A welding shoe of soft plastic needs a metal holder that turns on the extruder's die and locks at any angle. The welder resets it hot, with a hand tool.

Positions count forward from the front of the die's flange, which is 30 mm across and takes the push of the shoe on the sheet. The die's spigot is 13.94 mm across and reaches 14.9 mm. Its groove, 12 mm across, lies between 3.4 and 8.6 mm. The shoe's back, 40 x 30 mm, lies at 15 mm. It has two M4 threads, 8 mm long, 13.5 mm to either side of the axis along its length, and is screwed on from behind.

Whatever turns must stay within 25.5 mm of the axis, because an air pipe's stay is fixed beside it. Melt passes through the die, which can reach 300 °C: the barrel is set to 320 °C at most, and the die stays 20 to 50 °C under the setting. The load is the welder's hand on a 7 kg tool.

We build 2,000 tools a year, with one holder each.

The holder is a block of 40 x 30 x 15 mm, the shoe's own outline, so the soft shoe is backed over nearly its whole face. Its corners turn within 25 mm of the axis and pass the stay.

It is milled from 6061 flat bar and anodised. The block needs only a bore and a few holes, and a casting die would not pay back at 2,000 a year.

The bore is reamed to 14 mm, which leaves 0.06 mm for turning on the spigot. Two M5 threads enter from the 40 mm wide faces, opposite each other and 6 mm from the rear, so that their set screws meet the middle of the groove. Each has 8 mm of thread.

In 6061 these threads don't stand the heat. A 2.5 mm key readily puts 3 N m on an M5 set screw, which then presses with about 3,000 N. Over some 90 mm² of thread that is 33 MPa in shear, while 6061 that has long stood at 300 °C bears only 20 to 25 MPa hot. The threads would strip when the welder resets the shoe. The block must be milled from C45 steel instead and blackened, with all its dimensions kept. Steel grows less than the brass die, which takes about 0.03 mm of the 0.06 mm at 300 °C, so the block still turns. It becomes about 75 g heavier.

The shoe's screws pass 4.5 mm holes. Their heads partly face the die's flange, so they are sunk in seats 8 mm across and 4.5 mm deep; a standing head would hold the block off the flange. The seats keep 2.5 mm of wall toward the bore and toward the outside.

The part in build123d (millimetres):

```python
"""Shoe base. x runs forward along the die's axis, and the front of the die's flange lies at x = 281; y runs along the shoe's length."""

import math
from build123d import *

SHOE_BASE_X = 281
SHOE_X = 296
SHOE_W, SHOE_H, SHOE_SCREW_Y, SHOE_SCREW_X, SHOE_LOCK_X = 40, 30, 13.5, 285.5, 287
DIE_SPIGOT_D = 14
X, Y, Z = Vector(1, 0, 0), Vector(0, 1, 0), Vector(0, 0, 1)
CUT = Mode.SUBTRACT
FROM_FACE = (Align.CENTER, Align.CENTER, Align.MIN)


def sin(angle):
    return math.sin(math.radians(angle))


def tan(angle):
    return math.tan(math.radians(angle))


def across(x):
    """Sketch plane at x, with y and z as its axes."""
    return Plane.YZ.offset(x)


def facing(at, way):
    """A place whose z points along way."""
    way = Vector(way)
    return Plane(at, x_dir=Y if abs(way.X) > 0.999 else X - way * way.X, z_dir=way).location


def outline(plane, corners):
    """A face from corners (u, v) or (u, v, radius)."""
    spots = [plane.from_local_coords((c[0], c[1], 0)) for c in corners]
    ends = []
    for k, (corner, spot) in enumerate(zip(corners, spots)):
        if len(corner) < 3:
            ends.append((spot, None, spot))
            continue
        back, ahead = (spots[k - 1] - spot).normalized(), (spots[(k + 1) % len(spots)] - spot).normalized()
        half = back.get_angle(ahead) / 2
        leg, rise = corner[2] / tan(half), corner[2] / sin(half) - corner[2]
        ends.append((spot + back * leg, spot + (back + ahead).normalized() * rise, spot + ahead * leg))
    edges = []
    for k, (start, middle, end) in enumerate(ends):
        if (start - ends[k - 1][2]).length > 1e-6:
            edges.append(Edge.make_line(ends[k - 1][2], start))
        if middle is not None:
            edges.append(Edge.make_three_point_arc(start, middle, end))
    return Face(Wire(edges))


def oblong(plane, u, v, radius=0):
    """A rectangle over the spans u and v."""
    return outline(plane, [(u[i], v[j], radius)[:3 if radius else 2] for i, j in ((0, 0), (1, 0), (1, 1), (0, 1))])


def turn(profile, y=0, z=0, mode=Mode.ADD):
    """Revolves corners (x, diameter) or (x, diameter, radius) about a line along x."""
    plane = Plane((0, y, z), x_dir=X, z_dir=-Y)
    revolve(outline(plane, [(c[0], c[1] / 2, *c[2:]) for c in profile]), Axis((0, y, z), X), mode=mode)


def land(start, end, d, rear=0, front=0):
    """Corners of a round from start to end, with a chamfer of that size at its rear and front."""
    return [(start, d - 2 * rear)] * bool(rear) + [(start + abs(rear), d), (end - abs(front), d)] + [(end, d - 2 * front)] * bool(front)


def bored(start, end, d, rear=0, front=0):
    """Corners of a bore, with a lead-in of that size at its rear and front."""
    return land(start, end, d, -rear, -front)


def bosses(places, way, d, length, draft=0, mode=Mode.ADD):
    """Round bosses from each place along way; they widen by draft degrees a side."""
    with Locations(*[facing(at, way) for at in places]):
        if draft:
            Cone(d / 2, d / 2 + length * tan(draft), length, align=FROM_FACE, mode=mode)
        else:
            Cylinder(d / 2, length, align=FROM_FACE, mode=mode)


def holes(places, way, d, depth, draft=0):
    bosses(places, way, d, depth, draft, CUT)


SHOE_BASE_INSIDE = bored(SHOE_BASE_X, SHOE_X, DIE_SPIGOT_D, rear=0.5)
SHOE_HOLES, SHOE_HEAD_SEATS = [([(SHOE_BASE_X, y, 0) for y in (-SHOE_SCREW_Y, SHOE_SCREW_Y)], X, d, end - SHOE_BASE_X) for d, end in ((4.5, SHOE_X), (8, SHOE_SCREW_X))]
SHOE_LOCK_THREADS = [([(SHOE_LOCK_X, 0, side * SHOE_H / 2)], Z * -side, 5, 11) for side in (-1, 1)]


def shoe_face(x):
    return oblong(across(x), (-SHOE_W / 2, SHOE_W / 2), (-SHOE_H / 2, SHOE_H / 2), 0.5)


with BuildPart() as base:
    extrude(shoe_face(SHOE_BASE_X), SHOE_X - SHOE_BASE_X, dir=X)
    turn([(SHOE_BASE_X, 0), *SHOE_BASE_INSIDE, (SHOE_X, 0)], mode=CUT)
    for hole in (SHOE_HOLES, SHOE_HEAD_SEATS, *SHOE_LOCK_THREADS):
        holes(*hole)

result = base.part
```
